A wheelchair gearbox needs the large gear that turns its wheel shaft, driven by a six-tooth right-hand pinion of normal module 0.8, 20 degrees pressure angle, 30 degrees helix and profile shift +1, at 53.12 mm centres. With the shaft's collar face as zero and the motor's side positive, the pinion's teeth run from -2.5 to 12.5 mm, the shaft's 20.03 mm seat with its 6 mm key, 2.5 mm proud, is free from 0 to a circlip at 15.5 mm, and a fixed hollow bearing boss, 48 mm across outside and 40 mm inside, reaches up to 1.5 mm. It carries 33 N m at peak and 44 N m in a brake stop, in grease, and 10,000 are needed a year.

The centres hold 2 × 53.12 × cos 30° / 0.8 = 115 teeth together, so this gear has 109, left-hand. A shift of -1 balances the pinion's and puts the tips at 100.7 mm. The face is 14 mm, half a millimetre inside the pinion at each end.

The bearing boss reaches past the toothed face, so the gear must be hollow there. A forged blank gives that hollow on both sides with little cutting: a 5 mm web, a rim 5 mm thick under the teeth, and 6 degrees of draft. Blank and bore are turned, the keyway is broached and the teeth are hobbed.

The hub is 15.5 mm long, so it fills the seat between collar and circlip. It is 32 mm across, which leaves 3.2 mm over the 2.8 mm keyway. The bore is 20 mm, a press fit on the seat.

16MnCr5 is carbonitrided thinly: hard flanks, while teeth this small keep a tough core. The bore is ground afterwards.

The model, in build123d:

```python
"""Gear wheel. The hub's face on the shaft's collar lies at z = -17; z rises toward the motor."""

import math
from build123d import *

LEAD_IN = 0.5
MODULE, HELIX, PRESSURE_ANGLE, SHIFT, BACKLASH = 0.8, 30, 20, 1, 0.05
PINION_TEETH, WHEEL_TEETH = 6, 109
WHEEL_TIP = 100.7
WHEEL_Z = (-19, -5)
PINION_R, WHEEL_R = (teeth * MODULE / math.cos(math.radians(HELIX)) / 2 for teeth in (PINION_TEETH, WHEEL_TEETH))
RIM_R, WEB_Z, HUB_R, HUB_Z, FORGE_DRAFT, FORGE_STOCK = 43.5, (-13.5, -8.5), 16, (-17, -1.5), 6, 1  # gear wheel
GEAR_SEAT_D = 20
HUB_KEYWAY_W = 6.02
HUB_KEYWAY_DEPTH = 2.8


def polar(r, angle, centre=(0, 0)):
    return (centre[0] + r * math.cos(math.radians(angle)), centre[1] + r * math.sin(math.radians(angle)))


def tan(angle):
    return math.tan(math.radians(angle))


AXIS = [(0, 0)]


def section(corners, at=(0, 0)):
    """A half section through an upright axis, from corners (r, z) or (r, z, radius)."""
    with BuildSketch(Plane((*at, 0), (1, 0, 0), (0, -1, 0))) as sketch:
        Polygon(*[c[:2] for c in corners], align=None)
        for r, z, radius in (c for c in corners if len(c) == 3):
            fillet(sketch.vertices().sort_by_distance((r, z, 0))[0], radius)
    return sketch.sketch


def turn(corners, at=(0, 0), mode=Mode.ADD):
    revolve(section(corners, at), Axis((*at, 0), (0, 0, 1)), mode=mode)


def seat(at, d, mouth, floor, lead_in=LEAD_IN):
    """A bored seat with a lead-in at its mouth."""
    way = math.copysign(lead_in, floor - mouth)
    turn([(0, mouth), (d / 2 + lead_in, mouth), (d / 2, mouth + way), (d / 2, floor), (0, floor)], at, Mode.SUBTRACT)


def helical_gear(teeth, pitch_r, tip_d, shift, hand, z0, z1, bore=0):
    """Involute teeth from z0 to z1; at z0 a tooth points along x."""
    alpha = math.atan(tan(PRESSURE_ANGLE) / math.cos(math.radians(HELIX)))
    base, root, tip = pitch_r * math.cos(alpha), pitch_r - (1.25 - shift) * MODULE, tip_d / 2
    thick = 2 * pitch_r / teeth * (math.pi / 2 + 2 * shift * tan(PRESSURE_ANGLE)) - BACKLASH
    start = max(base, root)
    flank = []
    for r in (start + (tip - start) * (k / 4) ** 1.5 for k in range(5)):
        roll = math.acos(base / r)
        flank.append((r, math.degrees(thick / 2 / pitch_r + math.tan(alpha) - alpha - math.tan(roll) + roll)))
    foot, land, step = flank[0][1], flank[-1][1], 360 / teeth
    with BuildLine() as tooth:
        for side in (-1, 1):
            Spline(*[polar(r, side * half) for r, half in flank])
            if root < base:
                Line(polar(root, side * foot), polar(base, side * foot))
        ThreePointArc(polar(tip, -land), polar(tip, 0), polar(tip, land))
        ThreePointArc(polar(root, foot), polar(root, step / 2), polar(root, step - foot))
    rim = Wire([edge.rotate(Axis.Z, k * step) for k in range(teeth) for edge in tooth.edges()])
    twist = hand * math.degrees((z1 - z0) * tan(HELIX) / pitch_r)
    return Solid.extrude_linear_with_rotation(Pos(0, 0, z0) * Face(rim, [Wire.make_circle(bore / 2)] if bore else []), (0, 0, z0), (0, 0, z1 - z0), twist)


def wheel_recess(side):
    """The forged recess between hub and rim, toward the wheel (0) or the motor (1); it runs out past the stock."""
    floor = WEB_Z[side]
    mouth = (WHEEL_Z[0] - FORGE_STOCK, HUB_Z[1] + FORGE_STOCK)[side]
    lean = abs(mouth - floor) * tan(FORGE_DRAFT)
    return [(HUB_R, mouth), (HUB_R + lean, floor, 2), (RIM_R - lean, floor, 2), (RIM_R, mouth)]


root = RIM_R + 2
with BuildPart() as wheel:
    turn([(0, HUB_Z[0]), (HUB_R + 2, HUB_Z[0]), (HUB_R + 2, WHEEL_Z[0]), (root, WHEEL_Z[0]), (root, WHEEL_Z[1]), (HUB_R + 2, WHEEL_Z[1]), (HUB_R + 2, HUB_Z[1]), (0, HUB_Z[1])])
    for side in (0, 1):
        turn(wheel_recess(side), mode=Mode.SUBTRACT)
    for mouth in HUB_Z:
        seat(AXIS[0], GEAR_SEAT_D, mouth, sum(HUB_Z) / 2)
    with Locations((0, 0, HUB_Z[0])):
        Box(GEAR_SEAT_D / 2 + HUB_KEYWAY_DEPTH, HUB_KEYWAY_W, HUB_Z[1] - HUB_Z[0], align=(Align.MIN, Align.CENTER, Align.MIN), mode=Mode.SUBTRACT)
    add(helical_gear(WHEEL_TEETH, WHEEL_R, WHEEL_TIP, -SHIFT, -1, *WHEEL_Z, bore=2 * root - 2))

result = wheel.part
```
